- Connects the moving end cap of a small actuator to a film-hinged leg that keeps the cap square.
- Datum: x = 0 at the cap's face toward the actuator, x outward; heights from the actuator's axis.
- The cap is 0.16 mm thick. Its notch is 1.6 mm wide and open outward from height 2.54 mm.
- The leg's end is a flat face at height 2.67 mm, facing away from the axis. It is 1.8 mm wide and runs from x 0.57 to 1.17. The hinge begins at 1.17 and must stay free of glue.
- Soft silicone lies behind x = 0, so nothing may stand out there.
- Load: 0.13 N·mm, turning the link in its own plane. It moves 0.5 mm at 330 Hz, so keep it light.
- Both joints are glued, and the cap's position scatters by about 0.1 mm.
- 80 a year.

The link is a flat tongue, 1.07 mm long, laser cut from 0.1 mm glass laminate. It lies on the leg's end and pushes a short tab into the cap.

The tab is 1.3 mm wide in the 1.6 mm notch. That 0.3 mm of play takes up the scatter, and glue fills it. The tab's corners are drawn in by 0.1 mm on each side as a lead-in. Its shoulder stands at x = 0.172, the cap's thickness plus a line of glue, so the tab ends flush: it may touch the silicone, but does not press into it.

From 2.0 mm at the shoulder the body narrows to 1.8 mm, the leg's own width. It stops 0.1 mm short of the hinge and laps the leg by 0.5 mm.

The tab's root is the weakest section: 0.13 N·mm / (0.1 × 1.3² / 6) = 4.6 MPa, so a single thin sheet is enough.

The part in OpenSCAD (millimetres):

```openscad
// Guide link. x is as in the brief; z starts at a face of the sheet, which in place lies at heights 2.69 to 2.79.

$fn = 96;

PLY = 0.07;  // thin carbon laminate, on each face of a leg's film
SHEET = 0.16;  // cross-plied carbon laminate
GLASS = 0.1;  // glass laminate, the insulator
FILM = 0.025;  // hinge film
BOND = 0.012;  // a line of sheet adhesive or glue
TAPER = 0.1;  // the lead-in on each side of a tenon or post
WINDOW_X = [6.0, 12.5];
ROLL_LENGTH = 5.0;
CONTACT_T = 0.1;
INNER_CAP_T = 2 * GLASS;
INNER_CAP_X = WINDOW_X[0] + BOND;
ROLL_X = INNER_CAP_X + INNER_CAP_T + CONTACT_T;
OUTER_CAP_X = ROLL_X + ROLL_LENGTH + CONTACT_T;
LEAN = 9;
HINGE_LENGTH = 1.8;

// Values by kind of leg
STROKE = 0;
GUIDE = 1;
KINDS = [STROKE, GUIDE];
HINGE_FILM = [3 * FILM, FILM];
PIVOT_GAP = [1.2, 0.4];
DRIVE_GAP = [0.7, 0.4];  // at each end of the coupler
LINK = 0.6;
COUPLER_LINK = 0.3;
CORE_T = 3 * SHEET;
LEG_T = [for (film = HINGE_FILM) film + 2 * (BOND + PLY)];
LEVER = [for (leg = LEG_T) CORE_T + 2 * BOND + leg];  // from the pivot leg's film to the drive leg's
COUPLER = [for (gap = DRIVE_GAP) COUPLER_LINK + gap];  // from hinge to hinge
ROCKER_X = [for (gap = PIVOT_GAP) gap / 2];  // where the rocker begins, on both legs
DRIVE_X = [for (kind = KINDS) ROCKER_X[kind] - DRIVE_GAP[kind] / 2];  // the hinge between coupler and rocker

// Where the coupler meets the rocker, when that leans so far.
function drive_hinge(kind, lean) = [
    DRIVE_X[kind] * cos(lean) - LEVER[kind] * sin(lean),
    DRIVE_X[kind] * sin(lean) + LEVER[kind] * cos(lean)
];

function coupler_lean(kind, lean) =
    asin((drive_hinge(kind, lean)[1] - LEVER[kind]) / COUPLER[kind]);

// How far the push link is drawn back from straight, for that lean of the rocker.
function pull(kind, lean) =
    DRIVE_X[kind] - drive_hinge(kind, lean)[0] - COUPLER[kind] * (1 - cos(coupler_lean(kind, lean)));

STRAIGHT = pull(STROKE, LEAN);  // the actuator's stretch at which the legs lie straight
HINGE_X = 13.6;
PUSH_W = HINGE_LENGTH + 2 * TAPER;  // at the shoulder
PUSH_T = GLASS;
PUSH_TAB = 1.3;

// Where the first link of a straight drive leg starts.
function drive_link_x(kind) = DRIVE_X[kind] - COUPLER[kind] - DRIVE_GAP[kind] / 2 - LINK;

shoulder = SHEET + BOND;
end = HINGE_X - STRAIGHT + drive_link_x(GUIDE) + LINK - TAPER - OUTER_CAP_X;

// Two tenons, back to back at the shoulder; each tapers toward its end, as a lead-in.
linear_extrude(PUSH_T)
    polygon([
        [0, TAPER - PUSH_TAB / 2],
        [shoulder, -PUSH_TAB / 2],
        [shoulder, -PUSH_W / 2],
        [end, TAPER - PUSH_W / 2],
        [end, PUSH_W / 2 - TAPER],
        [shoulder, PUSH_W / 2],
        [shoulder, PUSH_TAB / 2],
        [0, PUSH_TAB / 2 - TAPER]
    ]);
```
